A bundle of loose, greased wires and air lines, 19 mm across, passes through a robot's elbow joint and twists there by up to 157° each way. It needs a smooth way through, and grease from the gears must stay out of it.

Measured inward from the outer face of the torque sensor, to which the part is fixed:
- 0 mm: two M3 threads on a 50 mm circle, and the mouth of the sensor's bore, a lead-in that narrows from 38.4 to 37.3 mm over 1.5 mm.
- 1.5 to 3.6 mm: an O-ring in the sensor, for a 35 mm shaft, in a seat 37.3 mm across. Behind it the sensor's bore is 35 mm.
- Beyond it: a hollow shaft, bore 46 mm, spinning at up to 2,400 rpm.
- 117.5 to 121.5 mm: a shaft seal for 35 mm, turning at 120°/s.
- 127 mm: the gear case's far face, bore 36 mm.

Outward, a circuit board with a 41 mm bore lies 6 to 7.6 mm from the datum; the bundle mustn't touch its edge. Make 800 a year.

Acetal slides well against wires and needs no coating, and turning from rod needs no mould at 800 a year.

The outside is 34.9 mm, to suit sensor and shaft seal, and clears the spinning shaft by 5.5 mm all round. The bore is 29 mm, so the 19 mm bundle can move as it twists, and the wall is 3 mm. The tube ends 1 mm short of the gear case's face, so it lines nearly the whole bore.

A flange 57 mm across and 3 mm thick takes the two M3 screws. Beyond it a 40 mm collar rises to 12 mm and lines the board's bore. Both mouths are rounded, 2 mm at the inner end and 3 mm at the outer, since the bundle rubs there most.

The inner tip has a 20° taper 1.5 mm long, which spreads the O-ring on the way in. A small shoulder under the flange then keeps the ring in its seat.

The model, in FreeCAD:

```python
"""Medium guide tube. z = 0 is the torque sensor's outer face, and z points outward, so depths in the joint are negative."""

import math
import FreeCAD as App
import Part
from FreeCAD import Vector


class Sizes:
    """A set of named sizes."""

    def __init__(self, out, motor_face, sensor, tube):
        self.out = out
        self.motor_face = motor_face
        self.sensor = sensor
        self.tube = tube


PLAY = 0.08  # pilots, on the diameter, off the shaft
SEAL_LEAD = 1.5
SEAL_LEAD_ANGLE = 20
SEAL_LEAD_RISE = SEAL_LEAD * math.tan(math.radians(SEAL_LEAD_ANGLE))
GLAND_SPIGOT = 1  # a shoulder under the guide tube's flange keeps the O-ring out of the lead-in
CLEAR = {3: 3.4, 4: 4.5, 5: 5.5, 6: 6.6, 8: 9, 12: 13.5, 16: 18}  # ISO 273
MEDIUM = Sizes(out=38, motor_face=71, sensor=(48, 58, 72, 18), tube=(35, 29))
TUBE_FLANGE, TUBE_FLANGE_THICK, TUBE_BOLTS, TUBE_CLOCK = 57, 3, (50, 2, 3, 12), 135
TUBE_COLLAR = 40
TUBE_TOP = 12
TUBE_SHORT = 1
MOUTH_ROUND = 3  # edges that the harness passes


def polar(r, angle, z=0):
    return Vector(r * math.cos(math.radians(angle)), r * math.sin(math.radians(angle)), z)


def circle_of(bolts, first=0):
    return [polar(bolts[0] / 2, first + k * 360 / bolts[1]) for k in range(bolts[1])]


def turned(*outline):
    """A body of revolution about Z from (radius, z) corners; a third number rounds that corner, which must be square."""
    points = [Vector(p[0], 0, p[1]) for p in outline]
    corners = []
    for k, p in enumerate(outline):
        corner = [points[k]]
        if len(p) == 3:
            radius = p[2]
            back = (points[k - 1] - points[k]).normalize()
            ahead = (points[(k + 1) % len(points)] - points[k]).normalize()
            middle = points[k] + (back + ahead) * (radius * (1 - math.sqrt(0.5)))
            corner = [points[k] + back * radius, middle, points[k] + ahead * radius]
        corners.append(corner)
    edges = []
    for k, corner in enumerate(corners):
        edges.append(Part.makeLine(corners[k - 1][-1], corner[0]))
        if len(corner) == 3:
            edges.append(Part.Arc(*corner).toShape())
    half = Part.Face(Part.Wire(edges))
    return half.revolve(Vector(0, 0, 0), Vector(0, 0, 1), 360)


def sensor_top(d):
    return d.out + d.sensor[3]


def tube_outline(d):
    """Outside and bore, each from the gear case's end to the collar. Both mouths are rounded, so that the twisting harness meets nothing but smooth acetal."""
    outer, inner, low = (d.tube[0] - PLAY) / 2, d.tube[1] / 2, TUBE_SHORT - sensor_top(d) - d.motor_face
    spigot = [(outer, -SEAL_LEAD), (outer + GLAND_SPIGOT, -SEAL_LEAD), (outer + GLAND_SPIGOT, 0)]
    return ([(outer - SEAL_LEAD_RISE, low), (outer, low + SEAL_LEAD), *spigot, (TUBE_FLANGE / 2, 0),
             (TUBE_FLANGE / 2, TUBE_FLANGE_THICK), (TUBE_COLLAR / 2, TUBE_FLANGE_THICK), (TUBE_COLLAR / 2, TUBE_TOP)],
            [(inner, low, d.tube[0] / 2 - inner - 1), (inner, TUBE_TOP, MOUTH_ROUND)])


TUBE_HOLES = [Part.makeCylinder(CLEAR[3] / 2, TUBE_FLANGE_THICK, p) for p in circle_of(TUBE_BOLTS, TUBE_CLOCK)]
d = MEDIUM

outside, bore = tube_outline(d)
tube = turned(*outside, *bore[::-1])
tube = tube.cut(TUBE_HOLES)

result = tube
Part.show(result)
```
